Inside a 315 bar relief valve, this sliding piece opens the pump line to the return line when the oil chamber above it falls about 4 bar behind the pump at low pressure, and stays shut when both are equal. Its hardened sleeve has a 45° seat that widens from 14 to 18 mm; measured from the top of that cone, a 20 mm recess reaches up to 10 mm, an 18 mm guide bore follows to 30.4 mm, and a stop face at 32 mm must allow 4 mm of lift. A spring of 12.5 mm outside diameter, 40 mm free length and 9.5 N/mm bears on a face at 34 mm, the oil is filtered mineral oil, and 3,000 pieces a year are required.

Equal pressure on both ends must hold this piece shut, so its top has to be larger than its seat. The guide is 18 mm and the seating edge 17.6 mm: the extra 10.8 mm² x 31.5 MPa adds 340 N at full pressure. Above the edge the flank is steeper than the 45° seat, so contact stays on that edge.

It is turned from 16MnCr5 and case-hardened, because edge and guide both wear against hardened steel. Guide and edge are ground together to keep them in line.

A 13 mm pocket, 23.7 mm deep, takes the spring and leaves it 29.7 mm long: 10.3 mm x 9.5 N/mm = 98 N. Over the 243 mm² seat that is 4 bar.

The length of 28.2 mm leaves the 4 mm lift. The guide has 0.007 mm a side, since leakage grows with the cube of the gap. Three 1 mm grooves even out the pressure round it.

The model, in OpenSCAD:

```openscad
// Main poppet, seat end down. z = 0 is its seating edge, which lies 0.2 mm below the top of the seat's cone when shut.
// BODY_H, SLEEVE_Z and POPPET_Z are heights over the valve's mounting face, where the top of that cone is at 27 mm.

$fn = 96;

EDGE = 0.5;
BODY_H = 56;
SLEEVE_Z = 17;
REGISTER_H = 3;
// matched to its sleeve; the seat is 4% less in area
POPPET_D = 18;
POPPET_PLAY = 0.014;
POPPET_LAND = 0.2;
POPPET_FLOOR = 4.5;
LIFT = 4;
POPPET_LEAD = 0.7;  // steeper than the seat, so that the poppet seals on its lower edge
SEAT_H = 10;
POPPET_Z = SLEEVE_Z + SEAT_H - POPPET_LAND;
POPPET_L = BODY_H + REGISTER_H - LIFT - POPPET_Z;
BALANCE_AT = [14, 18, 22];
BALANCE_W = 1;
BALANCE_D = 17.2;
POCKET_D = 13;

eps = 0.01;

POPPET_R = (POPPET_D - POPPET_PLAY) / 2;
POPPET_OUT = [
    [POPPET_D / 2 - POPPET_LAND, 0],
    [POPPET_R, POPPET_LEAD],
    [POPPET_R, POPPET_L - EDGE],
    [POPPET_R - EDGE, POPPET_L]
];

// The solid of revolution between an outline and the z axis.
module turned(outside) {
    rotate_extrude()
        polygon(concat(outside, [[0, outside[len(outside) - 1][1]], [0, outside[0][1]]]));
}

// Cutter for a groove round the z axis.
module groove(root, z, width) {
    rotate_extrude()
        translate([root / 2, z - width / 2])
            square([root / 2, width]);
}

difference() {
    turned(POPPET_OUT);
    for (z = BALANCE_AT)
        groove(BALANCE_D, z, BALANCE_W);
    translate([0, 0, POPPET_FLOOR])
        cylinder(d = POCKET_D, h = POPPET_L - POPPET_FLOOR + eps);
}
```
